A 19 mm wide camera sits on the centre line at the nose of a quadcopter, and this part holds its left side. The only thing to fix to is a round standoff, 5 mm across, 18.5 mm left of the centre line, between two plates 35 mm apart. Measured from the standoff's foot, the camera's M2 side screw should be 18.5 mm up and either 8 or 14 mm aft, at the builder's choice. The part must hold its angle by itself until the camera is in, yet turn by hand. We make 300 machines a year without moulds, and can't print rubbery filament.

The standoff can be both fixing and pivot if the part grips it, so I print a sleeve and a cheek in one piece, in PA12. Nylon is too stiff to stretch over a tight post. The 8 mm sleeve therefore has a 0.8 mm slit, and its bore is reamed to 4.9 mm for 0.1 mm of grip. A lead-in at the foot starts it over the standoff.

It is 34.5 mm tall, so the two plates hold it endwise with 0.5 mm of play. The cheek is 5 mm thick and its inner face is 9.6 mm from the centre line, which leaves the camera 0.1 mm on this side. Two 2.4 mm holes give the forward and set-back positions; the rear one has a 2 mm deep recess outside for the screw head. The cheek's upper rear corner is cut away in an arc, since nothing fixes there.

The part in FreeCAD (millimetres):

```python
"""Left camera bracket. The origin is the foot of its standoff. The slit sleeve grips the standoff, and the cheek stands inboard."""

import math

import FreeCAD as App
import Part
from FreeCAD import Vector

M2_PRINTED = 2.4
BAY_H = 35
BODY_W = 46
EAR_R = 4.5
NOSE_POST_Y = BODY_W / 2 - EAR_R
POST_D = 5  # a catalogue round aluminium standoff of drawn bar, h9, with M3 at both ends
SLEEVE_D = 8
GRIP, LEAD_IN_D, END_PLAY = 0.1, 6, 0.5  # the grip springs a slit sleeve open on its diameter; the play is under the upper plate
GRIP_BORE = POST_D - GRIP
SLIT_W, SLIT_ANGLE = 0.8, -10  # nylon needs a slit to spring open as TPU does without one
CAMERA_GAP, CHEEK_T, CHEEK_NOSE_R, CHEEK_BLEND_R = 19.2, 5, 3, 3
CHEEK_FRONT, CHEEK_NECK, CHEEK_BACK, CHEEK_SHOULDER, CHEEK_ARC_R, CHEEK_HEEL_R = 4, 5, 18, 20.5, 24, 3
CAMERA_HOLES_X, CAMERA_HOLE_Z, CAMERA_RECESS_D, CAMERA_RECESS = (8, 14), 18.5, 4.3, 2


def edges_at(shape, point):
    return [e for e in shape.Edges if e.CenterOfMass.distanceToPoint(point) < 1e-4]


height = BAY_H - END_PLAY
face_y = NOSE_POST_Y - CAMERA_GAP / 2
back_y = face_y - CHEEK_T

sleeve_r = SLEEVE_D / 2
sleeve = Part.Arc(Vector(0, sleeve_r, 0),
                  Vector(-sleeve_r * math.sqrt(0.5), -sleeve_r * math.sqrt(0.5), 0),
                  Vector(sleeve_r, 0, 0)).toShape()
cheek = Part.makePolygon([Vector(sleeve_r, 0, 0), Vector(CHEEK_NECK, back_y, 0), Vector(CHEEK_BACK, back_y, 0),
                          Vector(CHEEK_BACK, face_y, 0), Vector(CHEEK_FRONT, face_y, 0), Vector(0, sleeve_r, 0)])
plan = Part.Face(Part.Wire([sleeve] + cheek.Edges))
bracket = plan.extrude(Vector(0, 0, height))
bracket = bracket.makeFillet(CHEEK_NOSE_R, edges_at(bracket, Vector(CHEEK_FRONT, face_y, height / 2)))
bracket = bracket.makeFillet(CHEEK_BLEND_R, edges_at(bracket, Vector(0, sleeve_r, height / 2)))

slit = Part.makeBox(SLEEVE_D, SLIT_W, height, Vector(0, -SLIT_W / 2, 0))
slit.rotate(Vector(0, 0, 0), Vector(0, 0, 1), SLIT_ANGLE)
bracket = bracket.cut(slit)

front = Vector(CHEEK_FRONT, -NOSE_POST_Y, height)
corner = Vector(CHEEK_BACK, -NOSE_POST_Y, height)
shoulder = Vector(CHEEK_BACK, -NOSE_POST_Y, CHEEK_SHOULDER)
chord = shoulder - front
sagitta = CHEEK_ARC_R - math.sqrt(CHEEK_ARC_R**2 - (chord.Length / 2) ** 2)
crown = (front + shoulder) * 0.5 + Vector(-chord.z, 0, chord.x) * (sagitta / chord.Length)
outline = Part.Wire([Part.makeLine(shoulder, corner), Part.makeLine(corner, front),
                     Part.Arc(front, crown, shoulder).toShape()])
bracket = bracket.cut(Part.Face(outline).extrude(Vector(0, 2 * NOSE_POST_Y, 0)))

bracket = bracket.makeChamfer(CHEEK_HEEL_R, edges_at(bracket, Vector(CHEEK_BACK, (back_y + face_y) / 2, 0)))

bore = Part.makeCylinder(GRIP_BORE / 2, height)
lead_in = Part.makeCone(LEAD_IN_D / 2, GRIP_BORE / 2, (LEAD_IN_D - GRIP_BORE) / 2)
bracket = bracket.cut(bore).cut(lead_in)

for x in CAMERA_HOLES_X:
    bracket = bracket.cut(Part.makeCylinder(M2_PRINTED / 2, CHEEK_T + 2, Vector(x, back_y - 1, CAMERA_HOLE_Z), Vector(0, 1, 0)))
recess = Part.makeCylinder(CAMERA_RECESS_D / 2, CAMERA_RECESS + 1,
                           Vector(CAMERA_HOLES_X[1], back_y - 1, CAMERA_HOLE_Z), Vector(0, 1, 0))
bracket = bracket.cut(recess)

result = bracket
Part.show(result)
```
